Inside the hull of a sewer crawler, a row of gears carries the drive from one axle to the other, and this gear stands between its neighbours in that row. On both sides it meshes at 48 mm centres with 32-tooth spur gears of module 1.5, 8 mm wide, and it turns on a fixed 8 mm pin through a drawn-cup needle bearing, 8 × 12 × 8 mm, pressed into it. Floor and cover leave 9 mm along the pin, and the greased, dry room has a radius of 26.5 mm. The gear passes up to 8.3 N·m at 56 rpm in either direction; 1,200 are needed a year.

Centres of 48 mm and 32-tooth neighbours leave one answer: 32 teeth of module 1.5, 51 mm over the tips, 1 mm clear of the room.

The tooth force is 8.3 N·m / 24 mm = 346 N. On an 8 mm face the flanks see 475 × √(2 × 346 / (48 × 8)) = 640 MPa. That is much for soft steel in long use and little for a hardened case, so the gear is hobbed from 16MnCr5 and case-hardened. The flanks are cut 0.08 mm thin for backlash.

Hardening moves the bore, so it is ground afterwards, to 11.985 mm, which grips the bearing's cup. An 18 mm hub stands 0.3 mm proud of each face. It leaves 0.2 mm of play at either end, and only the hub can rub on floor or cover, never the teeth.

The part in CadQuery (millimetres):

```python
"""Body idler."""

import math
import cadquery as cq

LEAD = 0.3  # lead-in of bores and shaft ends
CUP_PRESS = 0.015  # off the bore for a drawn cup, N6
BODY_W = 90
FLANK = BODY_W / 2
MODULE, BACKLASH = 1.5, 0.08
BODY_TEETH = 32
BODY_GEAR_W = 8
GEAR_FLOOR_X = 36
NEEDLE_D = 12
IDLER_HUB = 18
IDLER_PLAY = 0.2


def polar(radius, angle):
    return radius * math.cos(angle), radius * math.sin(angle)


def flank(module, teeth, backlash):
    """(radius, half of the tooth's angle) up an involute flank of 20 degrees."""
    pitch, pressure = module * teeth / 2, math.radians(20)
    base, root = pitch * math.cos(pressure), pitch - 1.25 * module
    involute = lambda angle: math.tan(angle) - angle
    half = lambda r: (math.pi * module / 2 - backlash) / (2 * pitch) + involute(pressure) - involute(math.acos(min(base / r, 1)))
    start = max(base, pitch - module)
    foot = half(start) + 0.2 * module / root
    return [(root, foot), *((r, half(r)) for r in (start, pitch, pitch + module))]


def gear_outline(module, teeth, backlash):
    side = flank(module, teeth, backlash)
    outline = cq.Workplane("XY")
    for k in range(teeth):
        middle = 2 * math.pi * k / teeth
        up = [polar(r, middle - a) for r, a in side]
        down = [polar(r, middle + a) for r, a in reversed(side)]
        outline = outline.lineTo(*up[0]) if k else outline.moveTo(*up[0])
        outline = (
            outline.lineTo(*up[1])
            .threePointArc(up[2], up[3])
            .lineTo(*down[0])
            .threePointArc(down[1], down[2])
            .lineTo(*down[3])
        )
    return outline.close()


def idler(teeth, width, room):
    """Teeth from z = 0 to width, with a hub standing out on both sides."""
    pad = (room - width) / 2 - IDLER_PLAY
    hub = cq.Workplane("XY", origin=(0, 0, -pad)).circle(IDLER_HUB / 2).extrude(width + 2 * pad)
    return (
        gear_outline(MODULE, teeth, BACKLASH)
        .extrude(width)
        .union(hub)
        .faces(">Z")
        .workplane(origin=(0, 0, 0))
        .hole(NEEDLE_D - CUP_PRESS)
        .edges("%CIRCLE")
        .edges(cq.selectors.RadiusNthSelector(0))
        .chamfer(LEAD)
    )


result = idler(BODY_TEETH, BODY_GEAR_W, FLANK - GEAR_FLOOR_X)
```
